Three small clamps hold a resolver's stator in a motor after it has been turned to its zero. Taking the M2 screw's axis as datum, the resolver's rim begins 2.2 mm inward and is 3 mm wide; a ledge at the same height begins 1.6 mm outward, and the floor between them is 0.5 mm lower. The clamp lies in a pocket 5.7 mm wide with a round outer end centred on the screw. A spring washer, 5 mm across, presses on it with 350 N. The chamber is closed and may get hot. At three to a motor, the shop needs 4,500 a year.

The clamp is a bridge: one end on the ledge, the other on the rim, with the screw pulling between. Its outer end is a half circle of 5.2 mm, and its nose reaches 3.6 mm inward, so it overlaps the rim by 1.4 mm. The pocket then keeps it from turning with the screw.

By the levers, about 145 N of the 350 N reaches the rim. At the 2.2 mm hole 3 mm of width is left. A point load there would bring 1.5 mm sheet close to yield, but the washer presses on a 5 mm ring, and that lowers the bending stress to well under 100 MPa. S355 carries this easily.

The flat outline is laser-cut, so 4,500 a year need no die. Tumbling takes off the burr, which would otherwise dig into the rim, and zinc keeps rust out of the chamber.

CAD program (CadQuery, mm):

```python
"""Resolver clamp. A strap whose nose, toward -x, lies on the resolver's rim; its screw, tightened to 0.14 N m, presses it through a spring washer"""

import cadquery as cq

CLAMP_W, CLAMP_T, CLAMP_NOSE, CLAMP_HOLE, CLAMP_CORNER_R = 5.2, 1.5, 3.6, 2.2, 0.5

clamp = (
    cq.Workplane("XY")
    .moveTo(0, -CLAMP_W / 2)
    .threePointArc((CLAMP_W / 2, 0), (0, CLAMP_W / 2))
    .lineTo(-CLAMP_NOSE, CLAMP_W / 2)
    .lineTo(-CLAMP_NOSE, -CLAMP_W / 2)
    .close()
    .extrude(CLAMP_T)
    .faces("<X")
    .edges("|Z")
    .fillet(CLAMP_CORNER_R)
    .faces(">Z")
    .workplane(origin=(0, 0, 0))
    .hole(CLAMP_HOLE)
)

result = clamp
```
